- Holds eight spring contacts in an RJ45 port and closes the port's back.
- Datum: y back from the jack's face, z from the nose's middle.
- Contacts: 0.4 strip at 1.02 pitch; legs alternate between z = 6.2 and 5.1. They are 0.64 wide up to y = 8.5, and taper to 0.45 at y = 9.6.
- Contact tips: 0.45 wide, ending at y = 11.1, centred at z = -0.45 and sloping 24°. They press down at rest, and a plug lifts them by up to about 1.3.
- Board: front at y = 12.3, with two 1.0 holes at x = ±2.2, z = -5.5; solder stands proud round the legs.
- Housing: ledges at z = 3.6; 9.3 wide between them, 12.1 above; roof at z = 6.9.
- About 1.5 N on each contact; 57 V between neighbours; V-0.
- 1,000,000 a year.

At 1.02 pitch, slots 0.6 wide leave comb teeth of only 0.42. PA6 V0 flows into them, so the carrier is moulded in that.

The legs are pressed through a bridge from y = 7 to 8.5. Its ways are 0.6 wide against legs of 0.64, so the sides grip, with 0.1 of room in height. Behind the bridge the ways are open above, so a slide can form them.

The comb's floor lies at z = -0.63, just where the underside of a seated tip rests, and holds the preload. The slots rise to z = 2.2, above the lifted tips.

Wings 11.7 wide ride on the housing's ledges, and an apron closes the port down to z = -6. Two 0.9 pegs, 1.4 long, locate the piece without passing through a 1.6 board. The back is relieved by 0.4 round the legs to clear the solder.

CAD program (FreeCAD, mm):

```python
"""Contact carrier."""

from math import cos, radians, tan

import FreeCAD as App
import Part
from FreeCAD import Vector

DRAFT = 0.5
PLAY = 0.1
WALL = 1.2
BREAK = 0.2
PITCH = 1.02
PIN_X = [(n - 3.5) * PITCH for n in range(8)]
ROOM_W = 12.1
LEDGE_Z = 3.6
BAY_TOP = 6.9
BOARD_T = 1.6
BOARD_Y = 12.3
STRIP_T = 0.4
CONTACT_HOLE = 0.7
LOW_Z = 5.1
HIGH_Z = 6.2
KNEE_Y, KNEE_Z, SLOPE, CONTACT_END = 2.9, 3.2, 24, 11.1
CONTACT_TIP_Z = KNEE_Z - (CONTACT_END - KNEE_Y) * tan(radians(SLOPE))
PINS = {line: (x, LOW_Z if n % 2 else HIGH_Z) for n, (line, x) in enumerate(zip((1, 3, 2, 5, 4, 7, 6, 8), PIN_X))}
COMB_Y, COMB_UNDER, APRON_Y, APRON_UNDER = 10.5, -3.2, 11.2, -6
CARRIER_W, SHELF_Y, BRIDGE_END, COMB_TOP, WAY_W, RELIEF = 9, 7, 8.5, 2.2, 0.6, 0.4
PEG_HOLE, PEGS = 1, [(-2.2, -5.5), (2.2, -5.5)]


def prism(points, width):
    """A profile in (y, z), extruded to a width centred on x = 0."""
    corners = [Vector(-width / 2, y, z) for y, z in points]
    return Part.Face(Part.makePolygon(corners + corners[:1])).extrude(Vector(width, 0, 0))


def channel(x, bottom, top, front):
    """A channel as wide as a way, centred on x, from the board's face to the front."""
    return Part.makeBox(WAY_W, BOARD_Y - front, top - bottom, Vector(x - WAY_W / 2, front, bottom))


shelf, top, pads = LEDGE_Z + PLAY, BAY_TOP - PLAY, LOW_Z - CONTACT_HOLE
nose = shelf + (COMB_Y - SHELF_Y) * tan(radians(2 * DRAFT))

# Shelf, comb and apron; the back stands off the contacts' solder pads
carrier = prism([
    (SHELF_Y, top), (SHELF_Y, nose), (COMB_Y, shelf), (COMB_Y, COMB_UNDER), (APRON_Y, COMB_UNDER),
    (APRON_Y, APRON_UNDER), (BOARD_Y, APRON_UNDER), (BOARD_Y, pads),
    (BOARD_Y - RELIEF, pads), (BOARD_Y - RELIEF, top),
], CARRIER_W)

# Wings that ride on the housing's ledges
wings = prism(
    [(SHELF_Y, shelf + WALL), (SHELF_Y, nose), (COMB_Y, shelf), (COMB_Y, shelf + WALL)],
    ROOM_W - 4 * PLAY,
)
carrier = carrier.fuse(wings).removeSplitter()

# A way that each leg is pressed into, and a slot for each tip, whose floor holds the preload
floor = CONTACT_TIP_Z - STRIP_T / 2 * cos(radians(SLOPE))
way_h = STRIP_T + PLAY
ways = [channel(x, z - way_h / 2, z + way_h / 2, SHELF_Y) for x, z in PINS.values()]
slots = [channel(x, floor, COMB_TOP, SHELF_Y) for x in PIN_X]
carrier = carrier.cut(ways).cut(slots)

# Behind the bridge that holds the legs down, the ways are open
for x, z in PINS.values():
    carrier = carrier.cut(channel(x, z, top, BRIDGE_END))

# Pegs that locate it in the board
pegs = [
    Part.makeCylinder(PEG_HOLE / 2 - PLAY / 2, BOARD_T - 2 * PLAY, Vector(x, BOARD_Y, z), Vector(0, 1, 0))
    for x, z in PEGS
]
carrier = carrier.fuse(pegs).removeSplitter()
peg_ends = [e for e in carrier.Edges if all(v.Y > BOARD_Y + PLAY for v in e.Vertexes)]
carrier = carrier.makeChamfer(BREAK, peg_ends)

result = carrier
Part.show(result)
```
